Design one blade of a two-bladed lifting propeller for our spraying aircraft. Seen from above, it turns anticlockwise.

The blade swings on a pin 50 mm from the rotor's axis, so that it can be folded by hand through 105° either way. A bush 14 mm across and 15 mm long is bonded into it. Two friction washers, 40 mm across, hold it between them with 16 mm of space; the hub's ears behind them are 50 mm wide.

The nearest rotor's axis is 1,713 mm away, and the two discs must not touch. In full hover each rotor lifts about 380 N at 1,850 rpm, for which the motor gives 23 N m. The most is 560 N at 2,250 rpm, half of it per blade. Rain, sun and spray mist are constant. We need 4,000 a year.

Lift takes the least power from a large disc, so the tip goes out to 838 mm. That leaves 37 mm between neighbouring discs.

Air speed rises with radius, so the pitch falls from 17° near the root to 3.5° at the tip. The chord is widest, 122 mm, at a radius of 260 mm, and narrows to 24 mm at the tip. Thickness drops from 15 to 2.6 mm, which puts the material where bending and pull are greatest.

The root is a flat eye, 48 mm wide and 16 mm thick, which fills the space between the washers. Beside the bush's hole, about 33.6 × 16 = 538 mm² carry the centrifugal pull; this needs a spin test. In bakelite, about 0.63 kg lie beyond the pin, centred 0.35 m from the rotor's axis. At 2,250 rpm, or 236 rad/s, they pull with 0.63 × 0.35 × 236² ≈ 12,000 N. That is 23 MPa on average, and at least three times as much at the hole's edge, some 70 MPa. Moulded bakelite breaks at about 50 MPa, so a blade made of it could tear off its pin.

The blade is therefore made of carbon fibre in epoxy. Most fibres run along the blade and round the eye, and a few layers at 45° keep it from splitting. About 0.67 kg then lie beyond the pin, and pull with 0.67 × 0.35 × 236² ≈ 13,000 N, or 24 MPa on average. Even ten times as much at the hole's edge, some 240 MPa, is about a quarter of the 1,000 MPa that such a lay-up bears along the blade.

At 4,000 a year a heated press mould pays. The blade is pressed in it to its final shape and parted along its edges, which are 1.2 mm thick, then lacquered against weather.

The part in CadQuery (millimetres):

```python
"""Anticlockwise blade, pressed from carbon fibre in epoxy, with fibres along it and round the eye. The origin is on the pin's axis, at half the eye's thickness; the rotor's axis is at x = -50, and z points up."""

import math
import cadquery as cq

PROP_D = 1676
BLADE_BOLT_R = 50
BLADE_ROOT = (48, 16)
BUSH = (14, 15)
BLADE_ROWS = [(125, 62, 15, 13, 1), (185, 104, 13, 17, 2), (260, 122, 11, 15, 4), (370, 114, 9, 10.5, 8), (500, 96, 7.5, 7.5, 13),
              (630, 76, 6, 5.5, 18), (750, 56, 4.5, 4, 22), (810, 42, 3.5, 3.5, 23), (PROP_D / 2, 24, 2.6, 3.5, 23)]
SIDES = (-1, 1)


def sin(angle):
    return math.sin(math.radians(angle))


def cos(angle):
    return math.cos(math.radians(angle))


def blade_points(row, hand):
    """Upper and lower line of a section, each from the leading edge to the trailing one."""
    radius, chord, thick, pitch, rise = row
    lines = []
    for side in (1, -1):
        lines.append([])
        for f in (0, 0.04, 0.15, 0.35, 0.6, 0.82, 1):
            bulge = 2.6 * math.sqrt(f) * (1 - f) * (thick - 1.2) / 2 + 0.6
            u, v = chord * (0.4 - f), 0.16 * chord * f * (1 - f) * min(1, radius / 260) + side * bulge
            lines[-1].append((hand * (u * cos(pitch) - (v - side * bulge) * sin(pitch)), rise + u * sin(pitch) + v * cos(pitch) - 2))
    return lines


BLADE_NECK = 28


def neck_points(hand):
    w, t = BLADE_ROOT
    return [[(hand * (w / 2 - 2) * u, side * (0.6 + (t / 2 - 1.4) * v)) for u, v in ((1, 0), (0.93, 0.6), (0.7, 0.95), (0.3, 1), (-0.2, 1), (-0.65, 0.9), (-1, 0))] for side in (1, -1)]


def blade_section(x, upper, lower):
    """A closed section across the blade at x."""
    return (
        cq.Workplane("YZ", origin=(x, 0, 0))
        .spline(upper)
        .lineTo(*lower[-1])
        .spline(lower[::-1])
        .close()
        .val()
    )


def root_outline(z, by=0):
    """The root's rounded outline at height z, moved inward."""
    w = BLADE_ROOT[0]
    x0, x1, y = -w / 2 + by, BLADE_NECK + 2 - by, w / 2 - by
    eye_r, neck_r = w / 2 - 1 - by, 3 - by
    return (
        cq.Workplane("XY", origin=(0, 0, z))
        .moveTo(x0 + eye_r, -y)
        .lineTo(x1 - neck_r, -y)
        .tangentArcPoint((x1, -y + neck_r), relative=False)
        .lineTo(x1, y - neck_r)
        .tangentArcPoint((x1 - neck_r, y), relative=False)
        .lineTo(x0 + eye_r, y)
        .tangentArcPoint((x0, y - eye_r), relative=False)
        .lineTo(x0, -y + eye_r)
        .tangentArcPoint((x0 + eye_r, -y), relative=False)
        .close()
        .val()
    )


hand = 1

w, t = BLADE_ROOT
sections = [blade_section(BLADE_NECK, *neck_points(hand))]
sections += [blade_section(row[0] - BLADE_BOLT_R, *blade_points(row, hand)) for row in BLADE_ROWS]
part = cq.Workplane(obj=cq.Solid.makeLoft(sections))

for s in SIDES:
    half = cq.Solid.makeLoft([root_outline(0), root_outline(s * t / 2, 0.3)], True)
    part = part.union(cq.Workplane(obj=half))

result = part.cut(cq.Workplane("XY").circle((BUSH[0] + 0.1) / 2).extrude(t, both=True))
```
